The valve and electronics bay of our motion platform needs a fixed lid, 5 a year. The bay is a triangle with its walls' outer faces 203 mm from the middle, normals at 0, 120 and 240 degrees. Posts with M5 threads stand flush with the rim at (185, 60) and the same point turned by 120 and 240 degrees.

Across each corner (60, 180 and 300 degrees) runs a seat plate, its top edge just under the rim and 230 to 238 mm from the middle. Ball joints swing beyond it and need open air. Hoses come up through six rubber grommets made for 25 mm holes, at 169 mm along each corner's direction and 64 mm to either side. A round service hatch of 320 mm lies flush in the middle on its own posts. Someone may lean a hand on the lid.

This is a flat plate with holes, so it is laser cut from 2.3 mm S235 and needs no bend; the walls' rim and three screws support it.

The outline follows the walls at 203 mm. Each corner is cut straight across at 232 mm, over the seat plate's top edge: that closes the bay and leaves the ball joints free. The outline's corners are rounded by 4 mm.

The middle opening is 321.2 mm, which gives the hatch 0.6 mm all round. The grommet holes come closest to it, with 7.6 mm of steel between. That is narrow, and it carries a share of a leaning hand as well as the hoses, but the 50 mm of steel on each hole's other side takes most of the load. Taken as a strip 71 mm wide that spans 242 mm between the walls, a corner with a hand's 200 N in its middle sees 200 x 242 / 4 = 12,100 N mm. That is about 195 MPa there and less at the holes, under the 235 MPa at which S235 yields. Three 5.5 mm holes take the M5 screws with enough play for a welded frame.

The part in build123d (millimetres):

```python
"""Base lid."""

import math
from build123d import *

clear = {3: 3.4, 4: 4.5, 5: 5.5, 6: 6.6, 8: 9.0, 12: 13.0}
inradius = 203
base_corners = (60, 180, 300)
base_sides = (0, 120, 240)
lid_t = 2.28
lid_reach = 232
hatch_d = 320
hatch_gap = 0.6
post_at = (185, 60)
grommet_at = (169, 64)
grommet_hole = 25


def cos(angle):
    return math.cos(math.radians(angle))


def sin(angle):
    return math.sin(math.radians(angle))


def turned(point, angle):
    return (point[0] * cos(angle) - point[1] * sin(angle), point[0] * sin(angle) + point[1] * cos(angle))


def face_at(origin, normal):
    return Plane(origin, z_dir=normal)


def on(z, points, up=1):
    """Places on a face at height z that looks up or down."""
    return Locations(*[face_at((x, y, z), (0, 0, up)) for x, y in points])


def drilled(d, depth):
    Cylinder(d / 2, depth, align=(Align.CENTER, Align.CENTER, Align.MAX), mode=Mode.SUBTRACT)


lid_posts = [turned(post_at, a) for a in base_sides]
grommet_points = [turned((grommet_at[0], side * grommet_at[1]), a) for a in base_corners for side in (1, -1)]

with BuildPart() as lid:
    with BuildSketch() as outline:
        RegularPolygon(2 * inradius, 3, rotation=base_corners[0])
        RegularPolygon(2 * lid_reach, 3, mode=Mode.INTERSECT)  # the corners stay open for the ball joints
        fillet(outline.vertices(), 4)
    extrude(amount=lid_t)
    for d, points in ((clear[5], lid_posts), (grommet_hole, grommet_points), (hatch_d + 2 * hatch_gap, [(0, 0)])):
        with on(lid_t, points):
            drilled(d, lid_t)

result = lid.part
```
